Ten thousand times a year we need the part that joins a blower's fan plate to its motor shaft. The shaft's shoulder, 15 mm across, is the datum: ahead of it lie an 11 mm seat, 23 mm long, with a 4 mm wide key, 18 mm long and centred on the seat, whose top is 7 mm from the axis, and then an M8 thread with a nut on a 21 mm washer. The plate is 1 mm steel, flat out to 114 mm diameter, can be pierced to suit, and has its rear face 5 mm ahead of the shoulder; torque peaks at 2.2 N m, the wheel runs at 2,800 rpm and must not shake, and after years in linty indoor air a fitter has to pull it off from the front.

Turned from 84 mm bar, over 60% of the metal would become chips, so I cast the hub in grey iron and machine it. The flange is 84 mm across and 5 mm thick, with six rivet holes on a 64 mm circle. Bore and plate seat are cut in one chucking, so that the plate runs true.

The hub is 24 mm long, 1 mm more than the seat, so the nut clamps the hub and not the shaft. At 2.2 N m the key presses with 400 N on about 14 mm², or 28 MPa. An M6 set screw over the key stops it rattling.

The screw's head and the 2 mm of shank outside the 42 mm boss are 3.1 g at 25 mm, 78 g mm out of balance. A 9.5 mm hole through the flange on the same side removes 2.55 g at 31 mm, 79 g mm. A groove 3 mm wide and 3 mm deep in the boss gives a puller its grip.

CAD program (FreeCAD, mm):

```python
"""Hub. Bore 11 H7 with a DIN 6885 keyway along +x, and the set screw over it."""

import FreeCAD as App
import Part
from FreeCAD import Vector

RIVETS, RIVET_CIRCLE, RIVET_HOLE = 6, 64, 5.2
BOSS_D, HUB_L, HUB_CHAMFER = 42, 24, 0.5
HUB_FLANGE_D, HUB_FLANGE_T = 84, 5
BALANCE_D, BALANCE_X = 9.5, 31  # hole that offsets the set screw's weight
PULLER_D, PULLER_W, PULLER_Z = 36, 3, 7  # groove for the claws of a puller
SET_SCREW_D = 6
SET_SCREW_Z = 16
KEY_ANGLE = 150
SHAFT_D = 11
KEY_W = 4
KEYWAY_TOP = 7.3

hub = (
    Part.makeCylinder(HUB_FLANGE_D / 2, HUB_FLANGE_T)
    .fuse(Part.makeCylinder(BOSS_D / 2, HUB_L))
    .cut(Part.makeCylinder(SHAFT_D / 2, HUB_L))
    .removeSplitter()
)
end_edges = [
    e
    for e in hub.Edges
    if e.CenterOfMass.z < 0.01 or e.CenterOfMass.z > HUB_L - 0.01
]
hub = hub.makeChamfer(HUB_CHAMFER, end_edges)

puller_groove = Part.makeCylinder(BOSS_D / 2, PULLER_W, Vector(0, 0, PULLER_Z)).cut(
    Part.makeCylinder(PULLER_D / 2, PULLER_W, Vector(0, 0, PULLER_Z))
)
keyway = Part.makeBox(KEYWAY_TOP, KEY_W, HUB_L, Vector(0, -KEY_W / 2, 0))
rivet = Part.makeCylinder(RIVET_HOLE / 2, HUB_FLANGE_T, Vector(RIVET_CIRCLE / 2, 0, 0))
rivets = [
    rivet.rotated(Vector(0, 0, 0), Vector(0, 0, 1), -KEY_ANGLE + i * 360 / RIVETS)
    for i in range(RIVETS)
]
balance = Part.makeCylinder(BALANCE_D / 2, HUB_FLANGE_T, Vector(BALANCE_X, 0, 0))
set_screw = Part.makeCylinder(
    SET_SCREW_D / 2, BOSS_D / 2, Vector(0, 0, SET_SCREW_Z), Vector(1, 0, 0)
)

result = hub.cut(puller_groove).cut(keyway).cut(rivets).cut(balance).cut(set_screw)
Part.show(result)
```
